A car radio's dial pointer swings on this small pivot, which stands on the tuner's sheet-metal deck. Datum: the deck's top surface.

- Deck: 1.2 mm steel with a 2.0 mm hole; the joint is permanent.
- Pointer: 1.2 mm thick, 3.1 mm hole, lies on the deck and swings 26° each way. It must turn freely, stay down and be removable for repair.
- Retainer: a bought DIN 6799 clip for a 2.3 mm groove, 0.6 mm thick.
- Below the deck a plate slides past, 0.1 mm away; a 4.5 mm wide slot in it clears the post.
- The case's roof is 6.5 mm above the deck.
- Load: only the pointer's own 2 g, shaken on rough roads.
- 50,000 a year.

The load is next to nothing; what matters is that the pointer neither binds nor lifts. The post is 3.0 mm in diameter, 0.1 mm under the pointer's hole, and its groove starts 1.3 mm above the deck, which gives the pointer 0.1 mm of height to move in.

The groove is 2.3 mm in diameter and 0.65 mm wide, for the 0.6 mm clip. A full-diameter end of about 1 mm stays above it, so the post stands 3.0 mm high in all.

Below, a 2.0 mm shank passes through the deck, and the 3 mm shoulder seats on top. The end is staked to a head 3 mm across and 0.5 mm high, which runs in the sliding plate's slot. That needs soft steel, so I choose C10C. The post is turned from bar, as the groove is too deep to roll, and then zinc-plated.

The part in OpenSCAD (millimetres):

```openscad
// Pointer post.

$fn = 96;

t = 1.2;
pin_d = 3;
shank_d = 2;
stake_h = 0.5;
short_pin = t + 0.1;
// for a DIN 6799 clip
post_groove_d = 2.3;
post_groove_w = 0.65;
post_l = 3;

module post() {
    // half section, turned about the pin's axis
    rotate_extrude()
        polygon([
            [0, -t - stake_h],
            [pin_d / 2, -t - stake_h],
            [pin_d / 2, -t],
            [shank_d / 2, -t],
            [shank_d / 2, 0],
            [pin_d / 2, 0],
            [pin_d / 2, short_pin],
            [post_groove_d / 2, short_pin],
            [post_groove_d / 2, short_pin + post_groove_w],
            [pin_d / 2, short_pin + post_groove_w],
            [pin_d / 2, post_l],
            [0, post_l]
        ]);
}

post();
```
